- Holds a mast antenna upright beside a horizontal arm tube of a cargo drone.
- Tube: carbon, 60 mm outside. It must not be drilled. The clip can be slid on from a bare end before other fittings close the tube.
- Antenna: 20 mm shank, 157 mm long, with a 26 mm shoulder 60 mm above its lower end. The shank must stay open below, where the lead comes out and a whip may be screwed on.
- The antenna must stand beside the tube, with its axis square to the tube's.
- Load: antenna and whip weigh 70 g together; allow 10 g of shock, 7 N.
- It must not screen radio or satellite signals.
- Outdoors, in sun and rain.
- 150 a year.

The clip joins two crossed round bodies and must be transparent to radio, which rules out metal. Nylon powder printing makes the crossed bores in one piece, and 150 a year don't repay a mould.

A ring 24 mm wide with a 5 mm wall goes round the tube. It is slit by 2 mm underneath, between lugs that an M4 screw draws together. With only 500 N in the screw, friction holds about 0.2 × 2 × 500 N × 30 mm = 6 N m. The shock gives 7 N × 47 mm = 0.33 N m.

The mast's barrel stands 47 mm from the tube's axis, which leaves 6.8 mm of nylon between the two bores. It is 28 mm across and 30 mm high. Its 20.3 mm bore leaves room for glue, the antenna's shoulder rests on its top, and the bore runs through so that lead and whip come out below.

The part in FreeCAD (millimetres):

```python
"""Antenna clip."""

import FreeCAD as App
import Part
from FreeCAD import Vector

CLEAR = {3: 3.4, 4: 4.5, 5: 5.5, 6: 6.6, 8: 9}
SLIT = 2  # between the lugs
TUBE_D = 60
CLIP_W = 24
CLIP_WALL = 5
CLIP_MAST = 47
CLIP_BARREL = 28
MAST_D = 20


def bore(at, way, d, depth):
    return Part.makeCylinder(d / 2, depth, Vector(*at), Vector(*way))


CLIP_SCREW = TUBE_D / 2 + CLIP_WALL + 6

r = TUBE_D / 2 + CLIP_WALL

# The seam of the ring lies inside the lug
ring = Part.makeCylinder(r, CLIP_W, Vector(CLIP_W / 2, 0, 0), Vector(-1, 0, 0))

lug = Part.makeBox(CLIP_W, 14, 24, Vector(-CLIP_W / 2, -7, -r - 12))
lug = lug.makeFillet(2, [e for e in lug.Edges if abs(e.CenterOfMass.x) < 0.01])

block = Part.makeBox(CLIP_W, 12, CLIP_W, Vector(-CLIP_W / 2, r - 6, -CLIP_W / 2))

barrel_h = CLIP_W + 6
barrel = Part.makeCylinder(CLIP_BARREL / 2, barrel_h, Vector(0, CLIP_MAST, -barrel_h / 2))

clip = ring.fuse([lug, block, barrel]).removeSplitter()

clip = clip.cut(bore((0, CLIP_MAST, -barrel_h), (0, 0, 1), MAST_D + 0.3, 2 * barrel_h))
clip = clip.cut(bore((-CLIP_W, 0, 0), (1, 0, 0), TUBE_D, 2 * CLIP_W))
clip = clip.cut(bore((0, -r, -CLIP_SCREW), (0, 1, 0), CLEAR[4], 2 * r))
clip = clip.cut(Part.makeBox(CLIP_W, SLIT, 26, Vector(-CLIP_W / 2, -SLIT / 2, -r - 13)))

result = clip
Part.show(result)
```
